The electrical cabinet of a film slitter stands against the outside of a machine wall and needs its front skin. From the wall's outer face and front edge as datum, the cabinet's far side lies 798 mm out, and its front 290 mm forward. The skin stands on a floor sheet 32 mm above the ground and ends under a roof at 1,638 mm. It carries a control panel of 386 × 816 mm, centred 1,118 mm above the ground, 172 mm out and 182 mm forward, and turned 32° towards the operator at the winding shafts. Six M5 clinch nuts hold the panel, at 183 mm either side of its middle and at 0 and ±396 mm in height. Beside it comes a door in an opening of 340 × 1,284 mm, from 436 mm out and 324 mm above the ground.

One sheet can make the whole front: a short return along the machine wall, the slanted face for the panel, and the straight face for the door. That takes two bends and no seam on the visible side. At 2 mm the blank is about 940 × 1,606 mm and fits a standard 1 × 2 m sheet.

The return reaches 6 mm past the wall's front edge and so covers the gap. The slanted face is 406 mm wide and leaves 10 mm on either side of the panel.

Behind the panel is a window of 342 × 768 mm for its devices. The rim that remains takes the six 6.4 mm holes for the clinch nuts, 12 mm from the window's edge. Below the panel the skin is left whole. Nothing is fastened there or led through, and even a 6 mm hole would leave the electrical cabinet open to dust and stray wire.

DC01 folds and welds well. All openings are laser-cut in the flat, so 60 a year need no press tool. Powder coating follows once the cabinet is welded.

The part in FreeCAD (millimetres):

```python
"""Cabinet front.

x runs outward from the middle of the machine, and the wall's outer face is at 810.
y runs rearward, and the wall's front edge is at -110. z runs up from the floor sheet, 32 above the ground.
"""

import math
import FreeCAD as App
import Part
from FreeCAD import Vector


def polar(r, angle, about=(0, 0)):
    return (about[0] + r * math.cos(math.radians(angle)), about[1] + r * math.sin(math.radians(angle)))


def heading(a, b):
    return math.degrees(math.atan2(b[1] - a[1], b[0] - a[0]))


def row_of(pitch, count, about=0):
    return [about + (k - (count - 1) / 2) * pitch for k in range(count)]


sheet, bend_r = 2, 2
base_t = 30
wall_in, wall_t, top = 750, 60, 1640
wall_out = wall_in + wall_t
right_front = -110
cabinet_x, cabinet_front, slant_start, slant_end = 1610, -400, -185, 1155
door_x, door_z, door_w, door_h = 1246, 324, 340, 1284  # the front door's opening
panel_size, panel_z, panel_screws = (386, 816), 1118, [(u, v) for u in row_of(366, 2) for v in row_of(396, 3)]


def fillet_upright(shape, corners, r):
    """Round the upright edges that stand on the corners (x, y)."""
    edges = [e for e in shape.Edges if e.BoundBox.ZLength > sheet
             and any(math.hypot(e.CenterOfMass.x - x, e.CenterOfMass.y - y) < 0.01 for x, y in corners)]
    return shape.makeFillet(r, edges)


def folded(path, height):
    """A bent sheet that lies to the left of the path, which turns left at every bend."""
    ways = [heading(a, b) for a, b in zip(path, path[1:])]
    far = [polar(sheet, ways[0] + 90, path[0])]
    for corner, before, after in zip(path[1:], ways, ways[1:]):
        turn = after - before
        far.append(polar(sheet / math.cos(math.radians(turn / 2)), before + turn / 2 + 90, corner))
    far.append(polar(sheet, ways[-1] + 90, path[-1]))
    points = [Vector(x, y, 0) for x, y in path + far[::-1]]
    solid = Part.Face(Part.makePolygon(points + points[:1])).extrude(Vector(0, 0, height))
    solid = fillet_upright(solid, path[1:-1], bend_r + sheet)
    return fillet_upright(solid, far[1:-1], bend_r)


cabinet_plan = [(wall_out, right_front + 6), (wall_out, slant_start), (slant_end, cabinet_front), (cabinet_x - sheet, cabinet_front)]
slant = heading(*cabinet_plan[1:3])
cabinet_height = top - base_t - sheet
origin_z = base_t + sheet

# On the slanted face: x along the slant, y up, z outward
face_place = App.Placement(
    Vector((wall_out + slant_end) / 2, (slant_start + cabinet_front) / 2, panel_z - origin_z),
    App.Rotation(Vector(0, 0, 1), slant) * App.Rotation(Vector(1, 0, 0), 90))

front = folded(cabinet_plan, cabinet_height - sheet)

door = Part.makeBox(door_w, 4 * sheet, door_h, Vector(door_x, cabinet_front - 2 * sheet, door_z - origin_z))

w, h = panel_size[0] - 44, panel_size[1] - 48
window = Part.makeBox(w, h, 3 * sheet, Vector(-w / 2, -h / 2, -2 * sheet))
window = window.makeFillet(6, [e for e in window.Edges if e.BoundBox.ZLength > sheet])

slant_cuts = [window] + [Part.makeCylinder(6.4 / 2, 3 * sheet, Vector(u, v, -2 * sheet)) for u, v in panel_screws]

cuts = [door] + [c.transformed(face_place.toMatrix()) for c in slant_cuts]

result = front.cut(cuts)
Part.show(result)
```
